Four landing legs bolt to the outside of a drone's laminate body tube, 100 mm outside and 96 mm bore. The tube's wall is too thin to hold threads, so we need a piece inside it that does.

Take the annular face it stands on as height zero; that face runs from 92.8 to 95.8 mm diameter. Each leg bracket has two M4 screws, at heights 6.5 and 21.5 mm, at 0, 90, 180 and 270°. The screw tips reach in to radius 43.5 mm. In a 3 g landing the lower screw of each pair pulls outward with about 600 N.

A 74 mm battery passes through the middle, and a cable duct beside it reaches radius 42.8 mm with its cable. Keep clear of both. Air is −10 to 60 °C. We build 120 a year.

Eight threads at two heights suggest one plain ring rather than eight loose nuts, which nobody could hold inside the tube. 6061 aluminium gives sound M4 threads at low weight, and the ring is turned from tube so that little metal is cut away.

The outside is 95.8 mm, which leaves 0.1 mm all round for adhesive in the 96 mm bore. The bore is 86 mm, 0.2 mm clear of the cable in its duct. That leaves a 4.9 mm wall, of which the screws engage 4.4 mm: six turns of M4 for 600 N.

The ring is 28 mm high. Each row of threads then lies 6.5 mm from an end, with 4.5 mm of metal beyond the thread. The ends are chamfered so that the tube slides over without scraping off the adhesive. The holes are drilled and tapped in a jig, because they must line up with those in the tube.

The part in CadQuery (millimetres):

```python
"""Leg ring."""

import cadquery as cq

TUBE_R, TUBE_WALL = 50, 2
SPIGOT_R = TUBE_R - TUBE_WALL - 0.1  # leaves a glue gap
LEG_RING_BORE_R, LEG_RING_RIM = 43, 6.5
BRACKET_SCREW_Z = (368, 353)

Z_LEG_RING, LEG_RING_H = BRACKET_SCREW_Z[1] - LEG_RING_RIM, BRACKET_SCREW_Z[0] - BRACKET_SCREW_Z[1] + 2 * LEG_RING_RIM
LEG_RING_HOLES = [(0, z - Z_LEG_RING) for z in BRACKET_SCREW_Z]

ring = (
    cq.Workplane("XY")
    .circle(SPIGOT_R)
    .circle(LEG_RING_BORE_R)
    .extrude(LEG_RING_H)
    .faces(">Z").edges().chamfer(0.8)
    .faces("<Z").edges(cq.selectors.RadiusNthSelector(0)).chamfer(0.8)
    .faces("<Z").edges(cq.selectors.RadiusNthSelector(-1)).chamfer(0.3)
)

# each drill goes through both walls
for plane in ("XZ", "YZ"):
    ring = ring.cut(cq.Workplane(plane).pushPoints(LEG_RING_HOLES).circle(4 / 2).extrude(TUBE_R, both=True))

result = ring
```
